- Holds a safety bumper's frame on the end of a gantry beam.
- Datum: x = 0 on the post's upright axis, positive to the rear; z = 0 at the beam's underside.
- Beam end: flat, with M10 threads on the axis at z = 50 and 153. Each bolt crosses the post in a spacer tube 15.9 mm outside.
- Frame above: a level arm, 127 wide, underside at z = 259.5.
- Frame below: a diagonal, 127 wide, whose top passes z = -231.7 on the axis and rises 17.1 degrees to the rear.
- Toward the beam, arm and diagonal are flush with the post; their corners have a radius of 6.35.
- Screw heads on the beam's end start at x = 52.
- Load: a person stumbling against the frame's lower front end, 1,000 N along x at z = -401.
- Indoor use; 80 a year.

The push comes along the travel, so I stand a rectangular tube with its deep side that way: 76.2 along x, 50.8 across, wall 4.76, in mild steel. At the lower bolt the moment is 1,000 N x 451 mm. With a section modulus of 20,300 mm³ that gives 22 MPa. The 16 mm cross holes lie on the neutral axis and cost little strength there.

Those holes take the spacer tubes, which carry the bolts' clamping force, so the hollow post isn't crushed. The tube's rear face is at x = 38.1, clear of the screw heads.

The top is sawn square to meet the arm. The foot is mitred at 17.1 degrees to sit on the diagonal, so both joints close for welding on three sides. On the beam's side the post's wall stands over the rounded corners of arm and diagonal, and the weld has to fill a groove up to 6.4 mm deep. The longer side measures 503 mm. Stock tube needs only sawing and drilling before it is welded into the frame.

CAD program (OpenSCAD, mm):

```openscad
// Bumper post.

$fn = 96;
eps = 0.01;

FRAME_TOP = 323;
BOW_R = 890;
BOW = [50.8, 127, 3.175];
// x of the centre from the beam's front face, which is 43 ahead of the post's axis; degrees of arc
FRONT_BOW = [258, 54.5];
REAR_BOW = [-295, 36];
ARM = [BOW[1], 63.5, 3.175];
POST = [76.2, 50.8, 4.76];
DIAGONAL = [BOW[1], 38.1, 3.175];
POST_X = 43;
POST_BOLT_Z = [50, 153];
POST_SLEEVE = [15.875, 2.4];

function half(size, middle = 0) = [middle - size / 2, middle + size / 2];

module rounded_rectangle(w, h, r) {
    offset(r = r)
        square([w - 2 * r, h - 2 * r], center = true);
}

// Hollow section, with corners of twice the wall.
module tube(w, h, wall) {
    difference() {
        rounded_rectangle(w, h, 2 * wall);
        rounded_rectangle(w - 2 * wall, h - 2 * wall, wall);
    }
}

BOW_IN = BOW_R - BOW[0];

// [x, z] on a bow; way is -1 in front and 1 behind.
function bow_point(bow, way, r, degrees) =
    [bow[0] + way * r * cos(degrees), FRAME_TOP - r * sin(degrees)];

DIAGONAL_FOOT = bow_point(FRONT_BOW, -1, BOW_IN, FRONT_BOW[1] - 0.4);
DIAGONAL_HEAD = bow_point(REAR_BOW, 1, BOW_IN, REAR_BOW[1] - 0.4);
DIAGONAL_WAY = (DIAGONAL_HEAD - DIAGONAL_FOOT) / norm(DIAGONAL_HEAD - DIAGONAL_FOOT);
DIAGONAL_TOP = DIAGONAL_FOOT + [-DIAGONAL_WAY[1], DIAGONAL_WAY[0]] * DIAGONAL[1];

module bumper_post() {
    foot = [for (x = half(2 * POST[0]))
        [x, DIAGONAL_TOP[1] + (x + POST_X - DIAGONAL_TOP[0]) * DIAGONAL_WAY[1] / DIAGONAL_WAY[0]]];

    difference() {
        translate([0, 0, foot[0][1]])
            linear_extrude(height = FRAME_TOP - ARM[1] - foot[0][1])
                tube(POST[0], POST[1], POST[2]);

        rotate([90, 0, 0])
            linear_extrude(height = BOW[1], center = true)
                polygon([
                    foot[0],
                    foot[1],
                    [foot[1][0], foot[0][1] - 1],
                    [foot[0][0], foot[0][1] - 1]
                ]);

        for (z = POST_BOLT_Z)
            translate([0, 0, z])
                rotate([90, 0, 0])
                    cylinder(d = round(POST_SLEEVE[0]), h = POST[1] + 2 * eps, center = true);
    }
}

bumper_post();
```
